A robot's wrist pitches in the forearm's fork and carries the tool gearbox. The origin is where pitch axis Y meets tool axis X.

- Fork: inner faces at Y ±46, root at X −99. Its legs are 138 mm high, with round ends of radius 69 mm about the pitch axis. The wrist swings ±125°.
- Pitch gearbox, at −Y: the output face is at Y −30, 56 mm across, with six M4 threads on a 30 mm circle. Its fixed casing, 70 mm across, reaches Y −34.
- Bearing carrier, from +Y: a 42 mm spigot with a rubber ring; flange on Y +44, six M3 screws on a 50 mm circle.
- Tool gearbox: flange at X 76, 84 mm across; pilot 56 × 40 mm with a rubber ring; eight M3 screws on a 76 mm circle.
- Two greased bevel gears, 32 mm across, mesh near the origin. The grease must be refillable.
- Peak pitch torque is 43 N m, with a 6 kg load.
- It needs an M4 thread for a hose clip, and marks by which a 4 mm gauge finds the zero of both joints. The fork's own slot is in the round end of its +Y leg, 20° below X; the tool flange's points to −Z.
- 300 a year.

Light weight counts at the arm's end, and crossing bores make the part hollow anyway. I sand cast it in A356 round one core and mill it from four sides. A die would be dear at 300 a year.

The body is 88 mm wide, 2 mm clear of the fork on each side. The nose is 113 mm high at its middle, where the draft starts. Its corner swings at √(76² + 56.5²) = 95 mm, inside the fork's root at 99. The back is round, at about 47 mm.

A 74 mm pocket clears the pitch gearbox's casing, and a 56 mm seat centres its output. An 8 mm wall stands behind it, and the M4 screws go through that from inside, before the carrier closes the 42 mm bore. At 43 N m each screw holds 43 / (6 × 0.015) = 480 N by friction, about 3.2 kN of clamping at 0.15.

Both sealed bores open at 30° for their rubber rings. A plugged M10 hole on top takes grease. Slots on the far side and the nose mark zero.

The hose clip's thread is on top of the nose, at X 50, Y −20, in a flat milled in the same clamping as the grease hole. Low on the −Y side a clip would be too thick for the 2 mm gap: with the nose about 65° down it would strike the underside of the fork's leg, far short of 125°. On top it stays between the legs. A P-clip for an 8 mm hose, 12 mm wide and 13 mm high, reaches X 56 and Z 68. It swings at √(56² + 68²) = 88 mm, inside the fork's root at 99, so the clip is free through the whole ±125°. Unused, the thread holds a flush set screw.

The hose needs slack, and runs on beside the tool gearbox, not over it. At 125° up the nose's edge leaves it 99 − 76 cos 55° − 56.5 sin 55° = 9 mm before the root; with a thicker hose the controller must end the upward pitch sooner.

The part in CadQuery (millimetres):

```python
"""Wrist body."""

import math
import cadquery as cq

STOCK = 3  # machining stock on castings
DRAFT = 1.2  # degrees
LEAD_IN = 0.5  # chamfer at every seat and spigot
RAMP, RAMP_ANGLE = 2, 30  # longer lead-in of a seat that an O-ring enters
RAMP_W = RAMP * math.tan(math.radians(RAMP_ANGLE))
PITCH = {3: 0.5, 4: 0.7}  # ISO 261 coarse
CLEAR = {4: 4.5}
MARK_W, MARK_DEEP = 4, 3  # zero marks: a slot on each side of a joint, which line up for a 4 mm gauge
MARK_ANGLE = {5: 20}
FOREARM_R = 69
WRIST_SIDE, WRIST_H, WRIST_FRONT, WRIST_SHOULDER, WRIST_R = 44, 56, 76, 26, 47
WRIST_SCREW_AT = (50, -20)  # a set screw blanks a tapped hole for the user's hose clip, on top of the nose, where the clip clears the fork
WRIST_ROOM_D, WRIST_WALL_Y, WRIST_PLUG_Y = 42, -22, 20

# flat unit 17
WAVE_5_BACK_D = 70  # body below the flange's seat
WAVE_5_OUT_D, WAVE_5_OUT = 56, -23  # the output's face; below the seat if negative
WAVE_5_OUT_PCD, WAVE_5_OUT_N, WAVE_5_OUT_M = 30, 6, 4
WAVE_5_SEAT = -53
# unit 17 with an input shaft
WAVE_6_FLANGE_D, WAVE_6_PCD, WAVE_6_N, WAVE_6_M = 84, 76, 8, 3
WAVE_6_BACK_D, WAVE_6_BACK = 56, 40


def polar(r, angle):
    return r * math.cos(math.radians(angle)), r * math.sin(math.radians(angle))


def ring(pcd, n, start=0):
    return [polar(pcd / 2, start + 360 * k / n) for k in range(n)]


def seat(plane, d, depth, long=LEAD_IN, wide=LEAD_IN):
    """The metal to take away for a seat below the plane, with its lead-in."""
    return (
        cq.Workplane(cq.Plane(plane.origin, plane.xDir, plane.yDir * -1))
        .polyline([(0, -depth), (d / 2, -depth), (d / 2, -long), (d / 2 + wide, 0), (0, 0)])
        .close()
        .revolve(360, (0, 0), (0, 1))
    )


def tap_drill(d, pitch):
    return round(d - pitch + 0.01, 1)


def tap(body, plane, d, depth, points=((0, 0),)):
    """Taps blind holes, with the drill's run-out below the thread."""
    face = cq.Workplane(plane)
    body = body.copyWorkplane(face).pushPoints(points).hole(d, depth)
    return body.copyWorkplane(face).pushPoints(points).hole(tap_drill(d, PITCH[d]), depth + 3 * PITCH[d])


def zero_mark(body, plane, angle, r0, r1, depth=MARK_DEEP):
    return (
        body.copyWorkplane(cq.Workplane(plane))
        .pushPoints([polar((r0 + r1) / 2, angle)])
        .slot2D(r1 - r0 + MARK_W, MARK_W, angle)
        .cutBlind(-depth)
    )


OUTPUT_5_Y = WAVE_5_SEAT - WAVE_5_OUT
WRIST_NEAR = cq.Plane((0, -WRIST_SIDE, 0), (1, 0, 0), (0, -1, 0))
WRIST_FAR = cq.Plane((0, WRIST_SIDE, 0), (1, 0, 0), (0, 1, 0))
WRIST_NOSE = cq.Plane((WRIST_FRONT, 0, 0), (0, 0, 1), (1, 0, 0))
OUTPUT_5_RIM = cq.Plane((0, OUTPUT_5_Y - 3, 0), (1, 0, 0), (0, -1, 0))
OUTPUT_5_FACE = cq.Plane((0, OUTPUT_5_Y, 0), (1, 0, 0), (0, -1, 0))
GEAR_WAY = cq.Plane((WRIST_FRONT - WAVE_6_BACK - 1, 0, 0), (0, 0, 1), (1, 0, 0))
WRIST_PLUG = cq.Plane((0, WRIST_PLUG_Y, WRIST_R - 5), (1, 0, 0), (0, 0, 1))
WRIST_CLIP = cq.Plane((*WRIST_SCREW_AT, WRIST_H - 1), (1, 0, 0), (0, 0, 1))

# casting: a round back that runs into the nose over rounded shoulders
nose = WRIST_FRONT + STOCK
top = WRIST_H + 0.5
back_x, back_z = polar(WRIST_R + 0.5, 108)
slope = math.atan2(top - back_z, WRIST_SHOULDER - back_x)
reach = 20 * math.tan(slope / 2)
round_x, round_z = WRIST_SHOULDER - reach * math.cos(slope), top - reach * math.sin(slope)

wrist = (
    cq.Workplane("XZ")
    .moveTo(back_x, back_z)
    .lineTo(round_x, round_z)
    .tangentArcPoint((WRIST_SHOULDER + reach, top), relative=False)
    .lineTo(nose, top)
    .lineTo(nose, -top)
    .lineTo(WRIST_SHOULDER + reach, -top)
    .tangentArcPoint((round_x, -round_z), relative=False)
    .lineTo(back_x, -back_z)
    .threePointArc((-WRIST_R - 0.5, 0), (back_x, back_z))
    .close()
    .extrude(WRIST_SIDE + 2, both=True, taper=DRAFT)
)

# near side, far side and nose
wrist = wrist.intersect(cq.Workplane("XY").box(2 * WRIST_FRONT, 2 * WRIST_SIDE, 2 * WRIST_H + 10))

# reducer 5 room, output 5 seat and screws
wrist = wrist.copyWorkplane(cq.Workplane(WRIST_NEAR)).hole(WAVE_5_BACK_D + 4, WRIST_SIDE + OUTPUT_5_Y - 3)
wrist = wrist.cut(seat(OUTPUT_5_RIM, WAVE_5_OUT_D, 3))
wrist = (
    wrist.copyWorkplane(cq.Workplane(OUTPUT_5_FACE))
    .pushPoints(ring(WAVE_5_OUT_PCD, WAVE_5_OUT_N))
    .hole(CLEAR[WAVE_5_OUT_M], WRIST_WALL_Y - OUTPUT_5_Y)
)

# carrier seat, mark 5 and carrier screws
wrist = wrist.cut(seat(WRIST_FAR, WRIST_ROOM_D, WRIST_SIDE - WRIST_WALL_Y, RAMP, RAMP_W))
wrist = zero_mark(wrist, WRIST_FAR, MARK_ANGLE[5], FOREARM_R - 1, FOREARM_R + 7)
wrist = tap(wrist, WRIST_FAR, 3, 11, ring(50, 6, 30))

# reducer 6 seat, mark 6, gear way and reducer 6 screws
wrist = wrist.cut(seat(WRIST_NOSE, WAVE_6_BACK_D, WAVE_6_BACK + 1, RAMP, RAMP_W))
wrist = zero_mark(wrist, WRIST_NOSE, 180, WAVE_6_FLANGE_D / 2 + 4, WRIST_H + 2)
wrist = wrist.copyWorkplane(cq.Workplane(GEAR_WAY)).hole(38, WRIST_FRONT - WAVE_6_BACK - 1)
wrist = tap(wrist, WRIST_NOSE, WAVE_6_M, 9, ring(WAVE_6_PCD, WAVE_6_N, 22.5))

# plug seat and plug
wrist = wrist.copyWorkplane(cq.Workplane(WRIST_PLUG)).circle(16 / 2).cutBlind(12)
wrist = wrist.copyWorkplane(cq.Workplane(WRIST_PLUG)).hole(10, WRIST_R - 5 - 19)

# clip seat and clip screw
wrist = wrist.copyWorkplane(cq.Workplane(WRIST_CLIP)).circle(36 / 2).cutBlind(3)
wrist = tap(wrist, WRIST_CLIP, 4, 8)

result = wrist
```
